Last wheel of the small gearbox that turns a robot vacuum's side brush. Heights are from the floor, and radii from the brush's upright axis.

- Driven by a 10-tooth pinion, module 0.5, 20 degrees, profile shift +0.3, at 17.5 mm centres, from height 14.9 to 19; ratio 6:1.
- Another gear sweeps to within 4.15 of the axis from 19 to 22.
- Lower bearing: bore 7.2 to 7.3, from 10 to 14.9, with a thrust face on top. A felt ring of 6.4 bore wipes the shaft from 9 to 10.
- Upper bearing: blind bore of 5.25, from 22.7 to 25.5.
- The brush has a 5.15 square socket from 9 down to 4.8, and a 2.4 hole through its floor for a 2.2 x 6.5 tapping screw, whose head bears at 3.7. Owners replace it.
- 176 rpm; 0.04 N m, with 0.12 N m at a jam.
- Greased, but dust and hair lie just below.
- 100,000 a year.

Gear, both journals and the brush's square are one acetal moulding, which runs in plain plastic bores and leaves no joint to slip. The 6:1 ratio gives 60 teeth, with a shift of -0.3 to suit the pinion. At a jam the teeth carry 0.12 / 0.015 = 8 N, about 11 MPa on the 3.5 face.

The lower journal tapers from 7.1 to 7.0 and fills the felt. The upper one is only 5.1 at its root, so it clears the gear that sweeps to 4.15. The part has 0.1 of play above the thrust face and 0.2 under the blind end.

A 2.7 core from the top and a ring recess 1.5 deep keep the thick middle from sinking. The 5 mm square ends at height 4.9, just short of the socket's floor. Its 1.8 pilot hole takes the screw that holds the brush.

The part in CadQuery (millimetres):

```python
"""Side output gear."""

import math
import cadquery as cq

DRAFT = 0.6
PILOT_S = 1.8
SHIFT = 0.3
SIDE_STAGES = [(0.5, 10, 52), (0.5, 10, 60)]  # 31.2 to 1
SIDE_CASE_TOP = 25.5
BRUSH_SQUARE = 5
BRUSH_TOP = 9


def polar(radius, angle):
    return radius * math.cos(math.radians(angle)), radius * math.sin(math.radians(angle))


def teeth(plane, module, count, shift=0.0, backlash=0.06):
    """The outline of an involute gear of 20 degrees, with a gap on +x."""
    pitch, pressure = module * count / 2, math.radians(20)
    base, tip, root = pitch * math.cos(pressure), pitch + module * (1 + shift), pitch - module * (1.25 - shift)

    def half(radius):
        roll = math.acos(min(base / radius, 1))
        thickness = module * (math.pi / 2 + 2 * shift * math.tan(pressure)) - backlash
        return math.degrees(thickness / (2 * pitch) + math.tan(pressure) - pressure - math.tan(roll) + roll)

    flank = (root, (root + tip) / 2, tip)
    outline = plane
    for k in range(count):
        mid = (k + 0.5) * 360 / count
        rise, fall = [polar(r, mid - half(r)) for r in flank], [polar(r, mid + half(r)) for r in flank[::-1]]
        outline = outline.lineTo(*rise[0]) if k else outline.moveTo(*rise[0])
        outline = outline.threePointArc(*rise[1:]).lineTo(*fall[0]).threePointArc(*fall[1:])
    return outline.close()


def up(z):
    return cq.Workplane("XY", origin=(0, 0, z))


def down(z):
    return cq.Workplane("YX", origin=(0, 0, z))


module, _, count = SIDE_STAGES[1]
square = cq.Sketch().rect(BRUSH_SQUARE, BRUSH_SQUARE).vertices().fillet(0.6)

gear = (
    teeth(up(15), module, count, -SHIFT)
    .extrude(3.5)
    .cut(down(18.5).circle(24 / 2).circle(10 / 2).extrude(1.5))
    .union(up(18.5).circle(5.1 / 2).extrude(SIDE_CASE_TOP - 0.2 - 18.5, taper=DRAFT))
    .union(down(15).circle(7.1 / 2).extrude(15 - BRUSH_TOP, taper=DRAFT))
    .union(down(BRUSH_TOP).placeSketch(square).extrude(BRUSH_TOP - 4.9, taper=DRAFT))
    .cut(down(SIDE_CASE_TOP).circle(2.7 / 2).extrude(SIDE_CASE_TOP - 13.6, taper=DRAFT))
    .cut(up(4.9).circle(PILOT_S / 2).extrude(12.2 - 4.9))
)

result = gear
```
